This cover closes two belt drives at the rear of a robot's forearm and carries their motors. Datum: the shafts' axis on the front of a 19.05 mm mounting plate, z rearward, mm.
- Plate outline: (±78, −88), (±120.5, −5), (±120.5, 150), (±92, 172); M8 threads at (0, 162), (±110, 14), (±71, −77).
- Motors at (±57, 91), seated on z = 92: flange 110 square, spigot 95, four M8 on circle 130 at 45°. Inside, each is clamped to a nut plate 106 square and 9.5 thick.
- Each motor shifts 2.5 either way along y to tension its belt, drawn by an M5 screw from above at z = 79.
- Shaft pulleys 149 across, z 23 to 73. Belts must go on, and be checked, with the case fitted. Peak belt pull 930 N.
- The inner shaft ends in a ball bearing, 42 × 12, from z = 76, which must float 0.5 axially.
- Dust; 1,000 a year.

One lid does three jobs: it keeps dust out, holds two motors and supports a shaft's tail. I sand-cast it in A356, as a drafted box with 6 mm walls that follows the plate's outline, with five columns inside for the long M8 screws.

The floor is cast 10 thick and milled to 8 where the nut plates slide. The motor's spigot and screws pass through slots 5 mm longer than they are wide, which gives the 2.5 mm each way; the motor's flange covers them, but for a sliver at the ends of its travel. A spot-faced hole in the top wall takes each tensioning screw.

A boss in the middle holds the bearing. Its seat is 12.5 deep, so the outer ring can float by 0.5, and the seat's floor is relieved 36 across, so that it touches only the outer ring.

A 40 mm window in each side lets a finger hook the belt over the pulley and pluck it to judge the tension. A blind rubber grommet then closes each window, and must be in before the motors run: it keeps dust out of the case and fingers off the belts.

The model, in FreeCAD:

```python
"""Belt case."""

import math
import FreeCAD as App
import Part
from FreeCAD import Vector

CLEAR_DRILL = {3: 3.4, 4: 4.5, 5: 5.5, 6: 6.6, 8: 9, 10: 11, 12: 13.5, 16: 17.5, 24: 25}
BEARINGS = {"6004": (20, 42, 12), "6005": (25, 47, 12), "6010": (50, 80, 16), "61906": (30, 47, 9), "61908": (40, 62, 12), "61818": (90, 115, 13)}
SPOT = 2
DRAFT = 1.5


def polar(radius, angle):
    return radius * math.cos(math.radians(angle)), radius * math.sin(math.radians(angle))


def ring(d, count, start=0):
    return [polar(d / 2, start + 360 * k / count) for k in range(count)]


REAR_OUTLINE = [(side * x, y) for side in (1, -1) for x, y in [(78, -88), (120.5, -5), (120.5, 150), (92, 172)][::side]]
CORNER = 14  # radius of the outline's corners
PLATE_T, CASE_H, CASE_WALL, CASE_FLOOR = 19.05, 73, 6, 8
CASE_TOP = PLATE_T + CASE_H
REAR_MOTORS = [(57, 91), (-57, 91)]
SPIGOT_D = 95
TAKE_UP, REAR_SEAT, JACK_SPOT = 2.5, SPIGOT_D + 0.2, 13
NUT_PLATE, NUT_POCKET = (106, 68, 9.53), (110, 120, 10)  # square, bore, thickness; width, length, corner
REAR_MOTOR_SCREWS = ring(130, 4, 45)  # M8
JACK_SCREW = Vector(0, NUT_PLATE[0] / 2 + 25, -CASE_FLOOR - NUT_PLATE[2] / 2)  # M5, its seat from the motor's
BELT_WINDOWS, WINDOW_D = [(119.7, 66, 48), (-119.7, 66, 48)], 40  # to hook the belts on, and to pluck them
TAIL_Z, TAIL_FLOAT = 76, 0.5  # the inner shaft's bearing in the case
TAIL_RELIEF = (36, 1)  # diameter and depth, in the seat's floor, which meets the outer ring only
BELT_CASE_SCREWS = [(0, 162), (110, 14), (-110, 14), (71, -77), (-71, -77)]  # M8


def section(inset, z):
    """The rounded outline at that height, moved inwards by inset."""
    def inward(start, end):
        return Vector(start[1] - end[1], end[0] - start[0], 0).normalize()

    arcs = []
    for before, here, after in zip(REAR_OUTLINE[-1:] + REAR_OUTLINE[:-1], REAR_OUTLINE, REAR_OUTLINE[1:] + REAR_OUTLINE[:1]):
        n1, n2 = inward(before, here), inward(here, after)
        centre = Vector(here[0], here[1], z) + (n1 + n2) * (CORNER / (1 + n1.dot(n2)))
        middle = (n1 + n2).normalize()
        arcs.append([centre - n * (CORNER - inset) for n in (n1, middle, n2)])
    edges = []
    for arc, following in zip(arcs, arcs[1:] + arcs[:1]):
        edges.append(Part.Arc(*arc).toShape())
        edges.append(Part.LineSegment(arc[2], following[0]).toShape())
    return Part.Wire(edges)


def drafted(inset, z0, z1):
    """The outline between two heights, narrowing from the first."""
    narrower = inset + (z1 - z0) * math.tan(math.radians(DRAFT))
    return Part.makeLoft([section(inset, z0), section(narrower, z1)], True, True)


def slot(x, y, width, depth):
    """A slot along y for the belt's take-up, down from the top face."""
    r, z = width / 2, CASE_TOP
    low, high = y - TAKE_UP, y + TAKE_UP
    wire = Part.Wire([
        Part.Arc(Vector(x + r, high, z), Vector(x, high + r, z), Vector(x - r, high, z)).toShape(),
        Part.LineSegment(Vector(x - r, high, z), Vector(x - r, low, z)).toShape(),
        Part.Arc(Vector(x - r, low, z), Vector(x, low - r, z), Vector(x + r, low, z)).toShape(),
        Part.LineSegment(Vector(x + r, low, z), Vector(x + r, high, z)).toShape(),
    ])
    return Part.Face(wire).extrude(Vector(0, 0, -depth))


def belt_case_casting():
    floor = CASE_TOP - CASE_FLOOR
    cavity = drafted(CASE_WALL, PLATE_T, floor - SPOT)
    for x, y in BELT_CASE_SCREWS:
        cavity = cavity.cut(Part.makeCone(11, 13, floor - PLATE_T, Vector(x, y, PLATE_T)))
    cavity = cavity.cut(Part.makeCone(27, 29, floor - TAIL_Z, Vector(0, 0, TAIL_Z)))
    casting = drafted(0, PLATE_T, CASE_TOP).cut(cavity)
    for x, y, z in BELT_WINDOWS:
        out, up = polar(1, DRAFT)
        axis = Vector(math.copysign(out, x), 0, up)
        start = Vector(x, y, z) - axis * (CASE_WALL + 2)
        casting = casting.cut(Part.makeCylinder(WINDOW_D / 2, CASE_WALL + 4, start, axis))
    return casting


part = belt_case_casting()

# The tail bearing's seat, with a lead-in, and its relief
seat_r, lead = BEARINGS["6004"][1] / 2, 0.5
seat_floor = TAIL_Z + BEARINGS["6004"][2] + TAIL_FLOAT
seat_outline = [(0, TAIL_Z), (seat_r + lead, TAIL_Z), (seat_r, TAIL_Z + lead), (seat_r, seat_floor), (0, seat_floor), (0, TAIL_Z)]
seat = Part.Face(Part.makePolygon([Vector(r, 0, z) for r, z in seat_outline]))
part = part.cut(seat.revolve(Vector(0, 0, 0), Vector(0, 0, 1), 360))
part = part.cut(Part.makeCylinder(TAIL_RELIEF[0] / 2, TAIL_RELIEF[1], Vector(0, 0, seat_floor)))

for x, y in REAR_MOTORS:
    part = part.cut(slot(x, y, REAR_SEAT, CASE_FLOOR + SPOT))
    for dx, dy in REAR_MOTOR_SCREWS:
        part = part.cut(slot(x + dx, y + dy, CLEAR_DRILL[8], CASE_FLOOR + SPOT))

    width, length, corner = NUT_POCKET
    pocket = Part.makeBox(width, length, SPOT + 1, Vector(x - width / 2, y - length / 2, CASE_TOP - CASE_FLOOR - SPOT - 1))
    pocket = pocket.makeFillet(corner, [e for e in pocket.Edges if e.BoundBox.ZLength > 1])
    part = part.cut(pocket)

    jack = Vector(x, y, CASE_TOP) + JACK_SCREW
    part = part.cut(Part.makeCylinder(JACK_SPOT / 2, 2 * SPOT, jack, Vector(0, 1, 0)))
    part = part.cut(Part.makeCylinder(CLEAR_DRILL[5] / 2, CASE_WALL + 14, jack, Vector(0, -1, 0)))

for x, y in BELT_CASE_SCREWS:
    part = part.cut(Part.makeCylinder(CLEAR_DRILL[8] / 2, CASE_H + 1, Vector(x, y, CASE_TOP), Vector(0, 0, -1)))

result = part.removeSplitter()
Part.show(result)
```
